An octocopter carries each motor on an arm that folds at the hub. This part joins the hinged root socket to the motor pod on the four arms whose rotors turn anticlockwise.

- Root socket: bore 25.4 mm, 31 mm deep, bonded. A level 3.1 mm cross hole lies 18 mm from its seat, which is the datum.
- Motor pod: bore 25.4 mm, 30.5 mm deep, with its seat 324.5 mm from the datum. Its 3.1 mm cross hole lies 307 mm from the datum and is turned 3° anticlockwise, seen from the motor end.
- Two 2.8 mm and two 1.2 mm leads pass through. Press-in grommets, sold for whole-millimetre bores, hold them at both ends.
- Load: 25 N of thrust, square to the arm, 360 mm from the datum.
- Direction-finding antennas hang below the aircraft. Low cost matters more than the last gram.
- 160 a year.

The thrust bends the tube most at the mouth of the root socket: 25 N × 329 mm = 8.2 N·m. A 25 mm tube with a 1.5 mm wall has a section modulus of 614 mm³, so the stress is 13 MPa. Phenolic laminate bears that easily. It costs far less than carbon and doesn't conduct near the antennas. It is softer, and at 7 GPa the motor end rises about 5.5 mm at full thrust, which I accept.

The wall leaves a 22 mm bore, a whole size for the grommets and ample for four leads. The outside leaves 0.4 mm in the sockets for adhesive.

Stock tube is sawn to 324.5 mm and drilled. The rivet holes lie on the tube's sides, where bending stress is nearly zero. The outer pair is turned 3° against the inner pair, so the rivets themselves set the rotor's sideways lean and no one has to measure it while the bond cures.

The part in CadQuery (millimetres):

```python
"""Arm tube CCW."""

from math import cos, radians, sin
import cadquery as cq

PLATE = 2
TUBE_D, TUBE_WALL = 25, 1.5
RIVET_HOLE = 3.1
WHEELBASE = 1045
HUB_R = 168.5
RISE = 8
SOCKET_FLOOR = 4
SOCKET_RIVET = 22
LEAN = 3
POD_TOP = 2
POD_SEAT = 35.5
POD_RIVET = 53
DAMPER = 2
MOTOR_Z = POD_TOP + DAMPER + PLATE
MOTOR_H = 33
LOWER_BAR = 5
WASHER = 0.5
ROOT_H = 4
BAR_Z = MOTOR_Z + MOTOR_H
BLADE_Z = BAR_Z + LOWER_BAR + WASHER + ROOT_H / 2
ARM_L = round((WHEELBASE / 2 - HUB_R + BLADE_Z * sin(radians(RISE))) / cos(radians(RISE)))
ARM_TUBE_L = ARM_L - POD_SEAT - SOCKET_FLOOR


def arm_tube_rivets(hand):
    return [(SOCKET_RIVET - SOCKET_FLOOR, 0), (ARM_TUBE_L + POD_SEAT - POD_RIVET, hand * LEAN)]


d = TUBE_D
wall = TUBE_WALL
length = ARM_TUBE_L
rivets = arm_tube_rivets(1)

part = cq.Workplane("XY").circle(d / 2).circle(d / 2 - wall).extrude(length)
for z, lean in rivets:
    bore = (
        cq.Workplane("XZ", origin=(0, 0, z))
        .circle(RIVET_HOLE / 2)
        .extrude(d, both=True)
        .rotate((0, 0, 0), (0, 0, 1), lean)
    )
    part = part.cut(bore)

result = part
```
